Between neighbouring poles of an alternator rotor, the sides of the two field coils try to bulge outward as it spins at 1,500 rpm. This part fills the corner and holds both.

Measure from the rotor's axis, with y and z along the two poles.

- Coil sides: flat, 57 from the middle plane of their own pole
- Pole shoes: undersides 76 from the axis, tips reaching 60 from the pole's middle plane
- Core length: 260
- Push from each coil: about 1,240 N, sideways
- Stator bore: radius 100
- Goes in from the end, after winding
- Must not conduct electricity or magnetic flux; cooling air should still pass
- 4,800 a year

The two coils push at right angles, so their sum points outward along the diagonal. An angle section suits this: one leg lies on each coil, and the ends of the legs catch under the pole tips.

The outer corner sits at 57, 57. Legs of 19 reach exactly to the shoes at 76, and at 3 thick they fill the step between the coil at 57 and the tip's edge at 60.

Over 210 of length each leg carries 5.9 N/mm. The pole tip doesn't hold the leg's end sideways, so the leg bends from the corner: 16 free and 3 thick, it sees about 26 MPa. Pultruded glass-fibre plastic bears well over that across its fibres when cold; hot, it is to be tested. It neither conducts nor disturbs the field.

The open side of the angle faces the stator and leaves a channel for air. I saw it from stock angle, 210 long and centred on the core.

CAD program (FreeCAD, mm):

```python
"""Pole wedge. Slides in under two pole tips and keeps the sides of their coils from bulging."""

import FreeCAD as App
import Part
from FreeCAD import Vector

CORE_X = (155, 415)
CORE_MID = sum(CORE_X) / 2
SHOE_Z = 76
COIL_W = 114
POLE_WEDGE_T = 3
POLE_WEDGE_L = 210


def centred(size, mid=0):
    return mid - size / 2, mid + size / 2


def block(xs, ys, zs):
    """A box between limits."""
    spans = (xs, ys, zs)
    return Part.makeBox(*(b - a for a, b in spans), Vector(*(a for a, b in spans)))


leg, wall = (COIL_W / 2, SHOE_Z), (COIL_W / 2, COIL_W / 2 + POLE_WEDGE_T)
wedge = block(centred(POLE_WEDGE_L, CORE_MID), leg, wall)
wedge = wedge.fuse(block(centred(POLE_WEDGE_L, CORE_MID), wall, leg)).removeSplitter()

result = wedge
Part.show(result)
```
